Design the coupling on top of a prosthetic foot, by which a fitter tilts the foot up to 7° each way. Datum: centre of its spherical seat, x forward, z up.

The receiver above has a seat of radius 21 mm and four M8 set screws. They bear at z = 24 on a square pyramid, 17 mm across at z = 29, with faces that flare 14°.

Below is an aluminium ankle block, flat at z = 4.5 out to a radius of 21.5 mm. Behind that it steps down 5 mm, at 30° from upright. In plan it has a front radius of 21 mm and a tail to x = -29. A 32 mm bore, 46.5 mm deep, is open on its axis. An M10 bolt comes up the axis to z = 5. A 3 mm dowel at x = -19 stands 2.5 mm proud.

The wearer's 1,334 N acts 140 mm ahead. It gets wet. 1,500 a year, at a modest price.

The load tips the piece over the block's front edge, which lies 21 mm from the bolt and 140 - 21 = 119 mm from the load: 1,334 x 119 / 21 = 7.6 kN of pull. The bolt ends at z = 5, so a thread in the dome alone would hold it by only a few millimetres. A stub, 18 mm across, therefore hangs into the block's open bore down to z = -8, and gives the M10 13 mm of engagement.

Dome, pyramid and stepped plate are costly to mill from solid, so the piece is investment cast in stainless 420, hardened and tempered. Of the piece itself, the thick dome freezes last and needs feeding: metal enters by a wide neck under it, and the stub is turned from what remains of that neck.

A 31.9 mm pilot centres it in the bore, and a hole for the dowel stops it turning. The 4.5 mm plate follows the block's step and outline. A 1.5 mm radius eases the pyramid's foot.

CAD program (CadQuery, mm):

```python
"""Foot adapter."""

import math
import cadquery as cq

SEAT_R = 21
SEAT_BASE = 9  # where the dome rises from its plate
PYRAMID_W, PYRAMID_FOOT, PYRAMID_TOP, PYRAMID_CORNER, FLARE = 17, 18, 29, 3.6, 14
ROOT_R = 1.5  # at the foot of the pyramid
ANKLE_R, ANKLE_TAIL = 21, 29
ADAPTER_STEP, ADAPTER_T = 5, 4.5
ANKLE_BORE = 32
DOWELS = (-19, -23)
POINT = math.tan(math.radians(31))  # of a 118 degree drill


def drilled(z, d, depth, tap, tap_depth, lead=0.5):
    """A drilled hole up the z axis with its point; tap is its thread; it starts lead outside the face."""
    return (
        cq.Workplane("XZ", origin=(0, 0, z))
        .polyline([(0, -lead), (tap / 2, -lead), (tap / 2, tap_depth), (d / 2, tap_depth),
                   (d / 2, depth), (0, depth + d / 2 * POINT)])
        .close()
        .revolve(360, (0, 0, 0), (0, 1, 0))
    )


def on_sphere(r):
    return r, math.sqrt(SEAT_R**2 - r**2)


def above_centre(z):
    return math.sqrt(SEAT_R**2 - z**2), z


def ankle_block(z, height):
    """The plan of the foot adapter, as a block."""
    return (
        cq.Workplane("XY", origin=(0, 0, z))
        .moveTo(0, -ANKLE_R)
        .threePointArc((ANKLE_R, 0), (0, ANKLE_R))
        .lineTo(-ANKLE_TAIL, ANKLE_R - 1.5)
        .lineTo(-ANKLE_TAIL, 1.5 - ANKLE_R)
        .close()
        .extrude(height)
        .edges("|Z and <X")
        .fillet(12)
    )


def with_dome(plate):
    """A plate, as a half section from the axis round to its top face, with the spherical seat and the pyramid on it."""
    dome = (
        cq.Workplane("XZ")
        .moveTo(*above_centre(SEAT_BASE))
        .threePointArc(on_sphere(15), above_centre(PYRAMID_FOOT))
        .lineTo(0, PYRAMID_FOOT)
        .polyline(plate, includeCurrent=True)
        .close()
        .revolve(360, (0, 0, 0), (0, 1, 0))
    )
    height = PYRAMID_TOP - PYRAMID_FOOT
    inset = height * math.tan(math.radians(FLARE))
    foot_w = PYRAMID_W - 2 * inset
    foot = cq.Sketch().rect(foot_w, foot_w).vertices().fillet(PYRAMID_CORNER - inset)
    top = cq.Sketch().rect(PYRAMID_W, PYRAMID_W).vertices().fillet(PYRAMID_CORNER)
    pyramid = (
        cq.Workplane("XY", origin=(0, 0, PYRAMID_FOOT))
        .placeSketch(foot, top.moved(cq.Location(cq.Vector(0, 0, height))))
        .loft(ruled=True)
    )
    reach = foot_w / 2 + 0.5
    root = cq.selectors.BoxSelector(
        (-reach, -reach, PYRAMID_FOOT - 0.1), (reach, reach, PYRAMID_FOOT + 0.1), boundingbox=True
    )
    return dome.union(pyramid).edges(root).fillet(ROOT_R)


STEP_R, STEP_RUN = ANKLE_R + 0.5, ADAPTER_STEP * math.tan(math.radians(30))
UNDER_Z = SEAT_BASE - ADAPTER_T
FOOT_PLATE = [(0, -8), (8.5, -8), (9, -7.5), (9, 1.5), (ANKLE_BORE / 2 - 0.56, 1.5), (ANKLE_BORE / 2 - 0.06, 2), (ANKLE_BORE / 2 - 0.06, UNDER_Z), (STEP_R + 0.2, UNDER_Z), (STEP_R + STEP_RUN + 0.2, UNDER_Z - ADAPTER_STEP),
              (32, UNDER_Z - ADAPTER_STEP), (32, SEAT_BASE - ADAPTER_STEP), (STEP_R + 5, SEAT_BASE - ADAPTER_STEP), (STEP_R + 1, SEAT_BASE)]

dowel_hole = cq.Workplane("XY", origin=(DOWELS[0], 0, UNDER_Z)).circle(3.2 / 2).extrude(3)

result = (
    with_dome(FOOT_PLATE)
    .intersect(ankle_block(-10, 45))
    .cut(drilled(-8, 8.5, 19.5, 10, 16))  # M10 foot bolt
    .cut(dowel_hole)
)
```
